- Nose cover of an indoor robot's base; 100 a year. It takes knocks from furniture but carries no other load.
- Datum: floor under the wheel axle; y forward, z up.
- Must draw off forward with the wheels on. Axle collars are 21 mm, at y 0, z 108; tyres start at x = ±126 and reach y 108.
- Inside: two cross plates, x = ±113 at the top and ±112 at the bottom, y −22 to 22, bottom edges at z 39.5 with M4 threads at x = ±90, y = ±18.
- Deck plate on top: z 219 to 224, front edge y 82.3, sides ±114.3, with a corner on each side that juts out to x = ±157 at y 0. Two masts stand on it, 64 mm square and turned by 45°, centred at x = ±113, y 0.
- Rear cover: walls at x = ±117 at z 224, leaning in 0.6° downward. The joint runs from y −45 at z 219 to y −36 at z 37.
- Carries two upright lights, 128 × 16 mm, at x = ±87, z 150; an M12 rangefinder between them; an M12 charge socket on the right at y 66, z 204.
- A key must reach axle screws from below at x = ±86.5 and ±97.5, y 0.
- A fan behind the nose draws air from below.

At 100 a year a mould for this shape, with openings on four sides, is hard to repay. Sintered PA12 needs no tool and stands knocks. The walls are 2.5 mm, and lean by 0.6° only to run on from the rear cover.

Drawing it off past the wheels settles the sides: each has a 23 mm slot round the axle collar, open to the rear joint. Four M4 screws from below hold the floor to the cross plates, and four 7 mm holes let the key through to the axle screws.

The top is open. The deck plate fits inside a 5 mm rim at the front and lies on the side walls further back. Small gussets spread outward under the deck's corners.

The underside climbs from z 37 at y 24 to z 75 at the front. Eleven slots in that slope, 4 × 30 mm seen from below and 35 mm long on the slope, feed the fan. Lights and panel parts get plain openings with a few tenths of a millimetre of play.

The part in FreeCAD (millimetres):

```python
"""Front housing."""

import math
import FreeCAD as App
import Part
from FreeCAD import Vector

WHEEL_D = 216
AXLE_Z = WHEEL_D / 2
BELLY_Z = 37
DECK_Z = 224
WAIST_X = 117
NOSE_Y = 85
NOSE_Z = 75
RAMP_Y = 24
WALL, GAP = 2.5, 0.2  # covers, and their play
DRAFT, SEAM_LEAN = 0.6, 3  # of the moulded shell's walls, which the nose follows, and of their seam behind the wheels
LENS_W = 16
LENS_PLAY = 0.4
FRONT_LENS_X, FRONT_LENS_L, EYE_Z = 87, 128, 150
CHARGE_AT, PANEL_HOLE, AXLE_SLOT = Vector(WAIST_X, 66, 204), 12.3, 23  # M12 panel parts
GUSSET = (17, 14)  # under each mast's outer corner, 3 clear of the tyre: reach and height
DECK_T = 5
BULKHEAD_T = 8
BULKHEAD_Y = 14
BULKHEAD_TOP = DECK_Z - DECK_T
BULKHEAD_MID = BULKHEAD_Y + BULKHEAD_T / 2
BELLY_SCREWS_X = (-90, 90)
AXLE_BLOCK_X = 92
AXLE_SET_X = (-5.5, 5.5)
MAST_X = 113
MAST_W = 64
MAST_HALF = MAST_W / math.sqrt(2)
X, Y, Z = Vector(1, 0, 0), Vector(0, 1, 0), Vector(0, 0, 1)
CLEARANCE = {2: 2.4, 2.5: 2.9, 3: 3.4, 4: 4.5, 5: 5.5}


def span(half):
    return -half, half


def lean(height, angle):
    """How far a line that leans by an angle moves aside over a height."""
    return height * math.tan(math.radians(angle))


SEAM = (Vector(0, -MAST_HALF, BULKHEAD_TOP), Vector(0, 1, lean(1, SEAM_LEAN)))  # between front housing and rear shell
RAMP = (Vector(0, RAMP_Y, BELLY_Z), Vector(0, BELLY_Z - NOSE_Z, NOSE_Y - RAMP_Y))


def above(body, at, normal, offset=0):
    """The part of a body on the side of a plane that its normal points to."""
    side = Part.makeBox(1000, 1000, 1000, Vector(-500, -500, offset))
    return body.common(side.transformed(App.Placement(at, App.Rotation(Z, normal)).toMatrix()))


def drafted(walls, floor, inset):
    """A body from its walls at the deck down to a floor, with draft on its walls."""
    body = Part.makeBox(4 * WAIST_X, MAST_W + 2 * NOSE_Y, DECK_Z - floor, Vector(-2 * WAIST_X, -MAST_W, floor))
    for x, y, inward in walls:
        body = above(body, Vector(x, y, DECK_Z) + inward * inset, inward + Z * lean(1, DRAFT))
    return body


def front_body(inset):
    """The nose, shrunk by inset, with a gusset under each mast's outer corner; it is open toward the tail."""
    (reach, height), land = GUSSET, BULKHEAD_TOP - WALL
    plan = [(0, NOSE_Y, Y * -1)]
    corners = [(0, MAST_W, Y * -1)]
    for s in (-1, 1):
        plan.append((s * WAIST_X, 0, X * -s))
        corners.append((s * (WAIST_X + reach), 0, X * -s))
        for t in (-1, 1):
            corners.append((s * (MAST_X + MAST_HALF), 0, Vector(-s, t, 0) * math.sqrt(0.5)))

    gussets = drafted(corners, land - 2 * height, inset)
    for s in (-1, 1):
        gussets = above(gussets, Vector(s * (WAIST_X + reach), 0, land), Vector(-s * height, 0, reach), inset)

    body = drafted(plan, BELLY_Z + inset, inset)
    uprights = [e for e in body.Edges if e.BoundBox.ZLength > 100 and e.CenterOfMass.y > 0]
    body = body.makeFillet(4 - inset, uprights)
    body = body.fuse(gussets).removeSplitter()
    body = above(body, *RAMP, inset)
    return above(body, *SEAM)


def room_in(body):
    """A cover's inside, rounded where its floor and sloped underside meet the walls."""
    edges = [e for e in body.Edges if e.CenterOfMass.z < NOSE_Z + WALL and e.CenterOfMass.y > -MAST_HALF / 2]
    return body.makeFillet(1.2, edges)


def deck_seat():
    """What the deck plate takes off the housing's top; a rim stays at the front."""
    rim = MAST_HALF - 1
    outline = [(-NOSE_Y, BULKHEAD_TOP), (rim, BULKHEAD_TOP), (rim + lean(DECK_T, SEAM_LEAN), DECK_Z), (-NOSE_Y, DECK_Z)]
    points = [Vector(-2 * WAIST_X, y, z) for y, z in outline]
    return Part.Face(Part.makePolygon([*points, points[0]])).extrude(X * (4 * WAIST_X))


def slot(start, end, width, depth):
    """A slot between the centres of its round ends, extruded by a vector."""
    along = (end - start).normalize()
    side = along.cross(depth).normalize() * (width / 2)
    tip = along * (width / 2)
    outline = [
        Part.LineSegment(start + side, end + side),
        Part.Arc(end + side, end + tip, end - side),
        Part.LineSegment(end - side, start - side),
        Part.Arc(start - side, start - tip, start + side),
    ]
    return Part.Face(Part.Wire([c.toShape() for c in outline])).extrude(depth)


housing = front_body(0).cut(room_in(front_body(WALL))).cut(deck_seat())

tools = []
lens_w = LENS_W + 2 * GAP
lens_half = (FRONT_LENS_L + 2 * LENS_PLAY - lens_w) / 2
for x in span(FRONT_LENS_X):
    tools.append(slot(Vector(x, NOSE_Y, EYE_Z - lens_half), Vector(x, NOSE_Y, EYE_Z + lens_half), lens_w, Y * (-2 * WALL)))
tools.append(Part.makeCylinder(PANEL_HOLE / 2, 2 * WALL, Vector(0, NOSE_Y, EYE_Z), Y * -1))

# open to the seam, so that the nose comes off with the wheels on
side_x = WAIST_X + 1
tools.append(slot(Vector(-side_x, -MAST_W, AXLE_Z), Vector(-side_x, 0, AXLE_Z), AXLE_SLOT, X * (2 * side_x)))

# air inlet
inlet_y = (RAMP_Y + NOSE_Y) / 2
for i in range(11):
    x = (i - 5) * 9
    tools.append(slot(Vector(x, inlet_y - 13, BELLY_Z), Vector(x, inlet_y + 13, BELLY_Z), 4, Z * (NOSE_Z - BELLY_Z)))

for x in BELLY_SCREWS_X:
    for y in span(BULKHEAD_MID):
        tools.append(Part.makeCylinder(CLEARANCE[4] / 2, WALL, Vector(x, y, BELLY_Z)))
for s in (-1, 1):
    for x in AXLE_SET_X:  # to the axles' set screws
        tools.append(Part.makeCylinder(7 / 2, WALL, Vector(s * AXLE_BLOCK_X + x, 0, BELLY_Z)))
tools.append(Part.makeCylinder(PANEL_HOLE / 2, 2 * WALL, CHARGE_AT, X * -1))

result = housing.cut(tools).removeSplitter()
Part.show(result)
```
